A camera looks out through a robot's smoked visor, between two bright LED eyes whose light must not reach its lens from inside. This ring lines the hole and hides its edge. The visor is 2 mm thick and domed, to a radius of about 170 mm, with a 16 mm hole square to the camera's axis; take its outer face, at the middle of the hole, as datum. The camera's barrel, 14 mm across, starts 5.5 mm behind it, with an 8 mm opening and the glass 1 mm deeper. An 80° field of view must stay free. The ring is put in from the front and stays in for good, carries no load, and is seen from close by, so it should look like part of the visor. The robot stands indoors, and 50 are built a year.

Light from the eyes runs along behind the visor, so the ring has to be a hood that reaches almost to the camera. Its body ends 5 mm deep, 0.5 mm before the barrel, and narrows there to an 8 mm throat like the barrel's own opening.

From the throat it flares to 15 mm at the front. Seen from the middle of the glass, the mouth's rim lies 7.5 mm out and 7.3 mm ahead, or 46° to each side. That is more than the 40° needed, and leaves something for a lens that gathers its light behind the glass.

The body is 15.8 mm for the 16 mm hole, with room for glue. A flange of 20 mm, 0.8 mm thick, covers the hole's edge. Its back is flat, while the domed visor falls away by 0.2 mm at the hole's edge and 0.3 mm at the flange's rim. Pushed home, the ring sits 0.2 mm deeper than drawn, still 0.3 mm clear of the barrel, and black glue must fill the 0.1 mm left under the rim. Black acrylic, turned from rod in two chuckings and polished, stops the light and shines like the visor.

CAD program (FreeCAD, mm):

```python
"""Camera bezel."""

import FreeCAD as App
import Part
from FreeCAD import Vector

LEAD_IN = 0.5
PUPIL_PLAY = 0.2
BEZEL_D = 20
BEZEL_PROUD = 0.8
BEZEL_MOUTH = 15
CAMERA_HOLE, BEZEL_DEEP, BEZEL_THROAT = 16, 5, 8  # it leaves the lens 80 degrees

flange, body = BEZEL_D / 2, (CAMERA_HOLE - PUPIL_PLAY) / 2
corners = [(BEZEL_MOUTH / 2, -BEZEL_PROUD), (flange, -BEZEL_PROUD), (flange, 0), (body, 0), (body, BEZEL_DEEP - LEAD_IN),
           (body - LEAD_IN, BEZEL_DEEP), (BEZEL_THROAT / 2, BEZEL_DEEP), (BEZEL_THROAT / 2, BEZEL_DEEP - LEAD_IN)]
profile = Part.Face(Part.makePolygon([Vector(x, 0, z) for x, z in corners + corners[:1]]))
bezel = profile.revolve(Vector(0, 0, 0), Vector(0, 0, 1), 360)

result = bezel
Part.show(result)
```
